A ring-shaped circuit board in a servo motor, 52.3 mm outside, 24 mm inside and 1.6 mm thick, faces a friction brake, and its soldered pins, at 230 V and 1.1 mm high, must be shut off from the brake's dust. The cover is placed by three 1.7 mm holes in the board at 22.5 mm radius, at 0, 120 and 240 degrees, and leaves room for two sockets, one over x −25.1 to −14.1 and y −7.7 to 2.7 mm, the other over x −25.1 to −18.1 and y 3.3 to 7.7 mm. A notch for the smaller socket's leads, over y 4 to 7 mm, runs from x −17 mm into the board's bore, and five tabs that hold the board stand 2.2 mm out of its back near the rim. The housing's bore is 53.4 mm, a 0.2 mm tape lies round the board's rim and reaches 2.2 mm behind it, a 22.4 mm hub passes through the middle at assembly, and the brake leaves 5.7 mm behind the board; 8,000 are needed a year.

The cover must insulate as well as keep dust out, and it has pegs and a lip on one side only. That suits a plain two-part mould and PA6-GF30 V0.

It is a 1 mm plate held 2.2 mm off the board, which leaves 1.1 mm over the soldered pins. Its outside is 52.7 mm, flush with the tape, and 0.35 mm clear of the housing. Round the bore a 1 mm lip reaches up to the board and closes the inner side, except at the board's notch, where dust could pass over it through a gap 3 mm wide and 1.6 mm high. So the notch is filled with non-sagging epoxy round the leads, flush with the board's back and bore, just before the cover goes on, and the lip beds in it. The hub still has about 0.8 mm all round.

Three pegs of 1.56 mm enter the board's holes. Each rises from a 3 mm seat as high as the lip, so the seats set the distance and give epoxy a face to hold. The board's tabs end level with the plate's face, though, and with a board 0.16 mm too thin they would hold a flat plate that far off its seats. So the plate has a pocket 0.3 mm deep over each tab, which leaves 0.14 mm of play even then. The pockets measure 1.1 by 3.2 mm, 0.1 mm more than the tabs on each side, and leave 0.7 mm of plate under them and 0.3 mm at the rim.

One stepped opening clears both sockets by 0.15 mm. It stops short of the lip, which stays an unbroken ring. But dust could enter by the 0.15 mm round the sockets, and by the slot of 0.6 mm between them. Once the tape is on, both are filled with the same epoxy, kept out of the sockets' mouths and clear of the plugs' latches.

The model, in CadQuery:

```python
"""Ring cover. A plate behind the circuit board, with a lip round its bore; three pegs place it on the board, and epoxy bonds their seats and the lip,
and fills the board's notch and the gaps round the sockets.
z = 0 is the plate's face toward the brake, and z runs toward the board, whose back lies at 3.2."""

from math import cos, radians, sin, tan
import cadquery as cq

SIDE = 60
LEAD_IN, BREAK = 0.5, 0.3
PEG_D = 1.56
POST_ANGLES = (0, 60, 120, 240, 300)
POST_R = 25.45
POST_T = 1
TAB_W = 3
TAB_PLAY = 0.1
BOARD_D = 52.3
BOARD_BORE = 24
BOARD_T = 1.6
RING_COVER_GAP = 2.2
RING_COVER_T = 1
RING_COVER_PLAY = 0.15
RING_PEG_ANGLES = (0, 120, 240)
RING_PEG_R = 22.5
RING_PEG_SEAT = 3
RING_TAB_ROOM = 0.3
RING_BAND_T = 0.2
STATOR_WAYS = (3, 1, 3)
SENSOR_WAYS = (2, 1, 1.5)
STATOR_MOUTH = (-25.1, -2.5)
SENSOR_MOUTH = (-25.1, 5.5)
SHROUD = 0.7
SOCKET_L = 7
STATOR_SOCKET_L = 11
MOULD_DRAFT = 1


def polar(r, angle):
    return r * cos(radians(angle)), r * sin(radians(angle))


def section(corners):
    """Half a section about z, through corners (r, z)."""
    return cq.Workplane("XZ").polyline(corners).close()


def lean(height, draft):
    return height * tan(radians(draft))


def socket_size(ways):
    columns, rows, pitch = ways
    return columns * pitch + 2 * SHROUD, rows * pitch + 2 * SHROUD


def sockets_room(height):
    """What the cover leaves open round the two sockets."""
    low, middle = (STATOR_MOUTH[1] + way * (socket_size(STATOR_WAYS)[0] / 2 + RING_COVER_PLAY) for way in (-1, 1))
    high = SENSOR_MOUTH[1] + socket_size(SENSOR_WAYS)[0] / 2 + RING_COVER_PLAY
    long, short = STATOR_MOUTH[0] + STATOR_SOCKET_L + RING_COVER_PLAY, SENSOR_MOUTH[0] + SOCKET_L + RING_COVER_PLAY
    return (
        cq.Workplane("XY")
        .polyline([(-SIDE / 2, low), (long, low), (long, middle), (short, middle), (short, high), (-SIDE / 2, high)])
        .close()
        .extrude(height)
        .edges("|Z and (not <X)")
        .fillet(BREAK)
    )


a, b, t, top = BOARD_BORE / 2, BOARD_D / 2 + RING_BAND_T, RING_COVER_T, RING_COVER_T + RING_COVER_GAP
foot, seat, r = lean(RING_COVER_GAP, MOULD_DRAFT), RING_PEG_SEAT / 2, PEG_D / 2

cover = (
    section([(a - foot, 0), (b - LEAD_IN, 0), (b, LEAD_IN), (b, t), (a + t + foot, t), (a + t, top), (a, top)])
    .revolve(360, (0, 0, 0), (0, 1, 0))
    .edges("%CIRCLE")
    .filter(lambda e: abs(e.radius() - (a + t + foot)) < 1e-4)
    .fillet(BREAK)
    .cut(sockets_room(top))
)

# pockets over the board's tabs, so that the seats set the distance on a thin board too
pocket = (
    cq.Workplane("XY", origin=(0, 0, t))
    .center(POST_R, 0)
    .rect(POST_T + TAB_PLAY, TAB_W + 2 * TAB_PLAY)
    .extrude(-RING_TAB_ROOM)
)
for angle in POST_ANGLES:
    cover = cover.cut(pocket.rotate((0, 0, 0), (0, 0, 1), angle))

peg = section(
    [(0, t), (seat + foot, t), (seat, top), (r, top), (r, top + BOARD_T), (r - BREAK, top + BOARD_T + LEAD_IN), (0, top + BOARD_T + LEAD_IN)]
).revolve(360, (0, 0, 0), (0, 1, 0))
for angle in RING_PEG_ANGLES:
    cover = cover.union(peg.translate((*polar(RING_PEG_R, angle), 0)))

result = cover
```
